Little finger, outer part, for a powered hand. Origin at its pivot, x toward the tip, with the finger straight.

It turns through 99 degrees in a metal fork 10.2 mm wide inside and 15 mm outside, whose walls end in a 5 mm radius round the pivot. The pivot is a bush of 4.5 mm outside diameter, pressed into this part. Two links, 1.5 mm thick, lie in the fork, one on each side of this part, and turn it by a 2 mm pin 6.5 mm from the pivot, 65 degrees toward the palm. They pull with 330 N when a heavy bag hangs on the pad, and 560 N if that happens in a full fist.

The finger should reach 36 mm from the pivot, with the slight permanent bend of a relaxed last joint. A glued rubber pad covers the palm side and nose from x = 19 mm. In a fist, a guard on the fork's walls, 2.2 mm in radius, comes to x = 8.7 mm on this part, 1.5 mm toward the palm; keep clear of it. Sweat and rain. 200 a year.

The tip is a freely curved body with a narrow tongue, and only 200 are needed, so I print it in PA12 powder and dye it. Both holes are reamed afterwards, because printed bores aren't true enough for a bush and a pin.

The tongue is 6.8 mm wide. With two 1.5 mm links and 0.1 mm beside each, that makes 10 mm in the 10.2 mm fork. The links' pin presses on it with 560 / (2 x 6.8) = 41 MPa at worst, close to the nylon's limit, so the tongue takes all the width there is.

In front of the fork the body widens to 14.6 mm, close to the fork's own width, and narrows to 12 mm at the nose. Its sides are cut back 0.6 mm clear of the fork's round ends and of the guard in a fist. The nose droops toward the palm for the bent last joint, and a shallow dimple on each side marks it. The pad's seat wraps round the nose, so an object pushed with the fingertip meets rubber.

The part in CadQuery (millimetres):

```python
"""Small fingertip."""

import math
import cadquery as cq

RUN = 0.03
LEAD_IN = 0.3
TONGUE_W = 6.8
SEGMENT_L = 37
CURL = (6.5 * math.cos(math.radians(-65)), 6.5 * math.sin(math.radians(-65)))  # the links' pin, from the pivot
PIVOT_BUSH_D = 4.5
PIN_D = 2
END_R = 5
EAR_R = 3
GUARD = (34, -8.3)
GUARD_R = 2.2
TIP_ROWS = ((5, -7.3, 7.3, -5, 5.8, 3), (13, -7.3, 7.3, -5.3, 6, 2.8), (24, -6.8, 6.8, -5.3, 5, 2.5), (44, -6, 6, -8, 0.8, 2.3))
SMALL_BY = 8
TIP_DOME = 6
SMALL_TIP_ROWS = (TIP_ROWS[0], (10, *TIP_ROWS[1][1:]), *((r[0] - SMALL_BY, *r[1:]) for r in TIP_ROWS[2:]))
PAD_SEAT = ((27, -12), (48, -12), (48, 4), (41.8, 4), (41, -4.1), (27, -2.6))  # the pad wraps round the nose
TIP_DIMPLE = ((23.5, 0.3), 3.5, 0.5)


def belt(y, *wheels):
    """A side outline at y inside a taut line round circles (x, z, radius), taken anticlockwise; radius 0 is a corner."""
    normals = [
        math.atan2(bz - az, bx - ax) - math.acos((r - s) / math.hypot(bx - ax, bz - az))
        for (ax, az, r), (bx, bz, s) in zip(wheels, wheels[1:] + wheels[:1])
    ]
    outline = cq.Workplane("XZ", origin=(0, y, 0))
    for k, (x, z, r) in enumerate(wheels):
        start = normals[k - 1]
        sweep = (normals[k] - start) % math.tau
        first, middle, last = [(x + r * math.cos(start + sweep * f), z + r * math.sin(start + sweep * f)) for f in (0, 0.5, 1)]
        outline = outline.lineTo(*first) if k else outline.moveTo(*first)
        if r:
            outline = outline.threePointArc(middle, last)
    return outline.close()


def section(x, y0, y1, z0, z1, n, mid):
    """The outline across X at x: y0 to y1 wide at height mid, z0 to z1 high. n: 2 an ellipse, 3 full, 6 nearly square."""
    y, half, edges = (y0 + y1) / 2, (y1 - y0) / 2, []
    for high in (z1 - mid, z0 - mid):
        fine = []
        for k in range(401):
            c, s = math.cos(k * math.pi / 400), math.sin(k * math.pi / 400)
            rise = abs(s) ** (2 / n) if 0 < k < 400 else 0
            fine.append(cq.Vector(x, y + half * math.copysign(abs(c) ** (2 / n), c), mid + high * rise))
        run = [0]
        for a, b in zip(fine, fine[1:]):
            run.append(run[-1] + (b - a).Length)
        points = [fine[0]]
        for k in range(1, 12):
            s = run[-1] * k / 12
            i = sum(r <= s for r in run) - 1
            points.append(fine[i] + (fine[i + 1] - fine[i]) * ((s - run[i]) / (run[i + 1] - run[i])))
        points.append(fine[-1])
        ways = [cq.Vector(0, 0, math.copysign(run[-1] / 12, way * high)) for way in (1, -1)]
        edges.append(cq.Edge.makeSpline(points, tangents=ways, parameters=list(range(13)), scale=False))
    return cq.Wire.assembleEdges(edges)


def domed(s, depth):
    """Rows that close the end s with a dome over depth, from the full section to the tip."""
    x, y0, y1, z0, z1, n, mid = s
    y, out = (y0 + y1) / 2, []
    for f in (1, 0.99, 0.97, 0.93, 0.87, 0.8, 0.7, 0.6, 0.5, 0.4, 0.3, 0.2, 0.12):
        out.append((x - depth * (1 - math.sqrt(1 - f * f)), y + (y0 - y) * f, y + (y1 - y) * f, mid + (z0 - mid) * f, mid + (z1 - mid) * f, n, mid))
    return out


def even(rows, count=20):
    """Rows at even steps, on curves that pass through the given ones and never overshoot them: a loft through uneven sections bulges."""
    steps = [math.hypot(b[0] - a[0], max(abs(v - u) for u, v in zip(a[1:5], b[1:5]))) for a, b in zip(rows, rows[1:])]
    rates = [[(v - u) / h for u, v in zip(a, b)] for a, b, h in zip(rows, rows[1:], steps)]
    slopes = [rates[0], *([2 * p * q / (p + q) if p * q > 0 else 0 for p, q in zip(a, b)] for a, b in zip(rates, rates[1:])), rates[-1]]
    out = []
    for i in range(count):
        s, k = i * sum(steps) / (count - 1), 0
        while k < len(steps) - 1 and s > steps[k]:
            s, k = s - steps[k], k + 1
        t, h = s / steps[k], steps[k]
        out.append([
            (1 + 2 * t) * (1 - t) ** 2 * a + t * (1 - t) ** 2 * h * p + t * t * (3 - 2 * t) * b + t * t * (t - 1) * h * q
            for a, b, p, q in zip(rows[k], rows[k + 1], slopes[k], slopes[k + 1])
        ])
    return out


def skin(rows, wall=0.0):
    """A smooth solid along X through rows (x, y0, y1, z0, z1, n), with a dome at its far end.
    With wall: the room inside, which runs past the open end."""
    rows = [(*r, (r[3] + r[4]) / 2) for r in rows]
    if wall:
        inner = []
        for k, r in enumerate(rows):
            before, after = rows[max(k - 1, 0)], rows[min(k + 1, len(rows) - 1)]
            sides = [
                r[i] + wall * math.hypot(1, (after[i] - before[i]) / (after[0] - before[0])) * (1 if i % 2 else -1)
                for i in range(1, 5)
            ]
            inner.append((r[0], *sides, *r[5:]))
        past = 2 + wall / 2
        rows = [(inner[0][0] - past, *inner[0][1:]), *inner[1:-1], (inner[-1][0] - wall, *inner[-1][1:])]
    rows = even(rows[:-1] + domed(rows[-1], TIP_DOME - wall))
    return cq.Workplane(obj=cq.Solid.makeLoft([section(*r) for r in rows]))


def fingertip(rows, shorter):
    # where the fork's guard lies in a fist
    x, z, fist = GUARD[0] - SEGMENT_L, GUARD[1], math.radians(100)
    gx, gz = x * math.cos(fist) - z * math.sin(fist), x * math.sin(fist) + z * math.cos(fist)

    tip = skin(rows)
    relief = ((0, 0, END_R + 0.6), (-6, -14, 0), (gx + GUARD_R + 0.6, gz - 12, 0), (gx, gz, GUARD_R + 0.6))
    for y in (10, -TONGUE_W / 2):
        tip = tip.cut(belt(y, *relief).extrude(10 - TONGUE_W / 2))

    tongue = belt(0, (0, 0, END_R), (*CURL, EAR_R), (12, -3.5, 0), (12, 4, 0)).extrude(TONGUE_W / 2, both=True)
    tip = tip.union(tongue)

    pad = cq.Workplane("XZ").polyline(PAD_SEAT).close().extrude(60, both=True)
    tip = tip.cut(pad.translate((-shorter, 0, 0)))

    (x, z), d, deep = TIP_DIMPLE  # the mark of the last joint, which is fixed
    dimple = cq.Workplane("XZ").center(x - shorter, z).circle(d / 2).extrude(10, both=True)
    tip = tip.cut(dimple.cut(skin(rows, deep)))

    # the reamed holes across the tongue, each with a lead-in
    side = cq.Workplane("ZX", origin=(0, TONGUE_W / 2, 0))
    for (x, z), d in (((0, 0), PIVOT_BUSH_D), (CURL, PIN_D + RUN)):
        tip = tip.copyWorkplane(side).pushPoints([(z, x)]).cskHole(d, d + 2 * LEAD_IN, 90)
    return tip


result = fingertip(SMALL_TIP_ROWS, SMALL_BY)
```
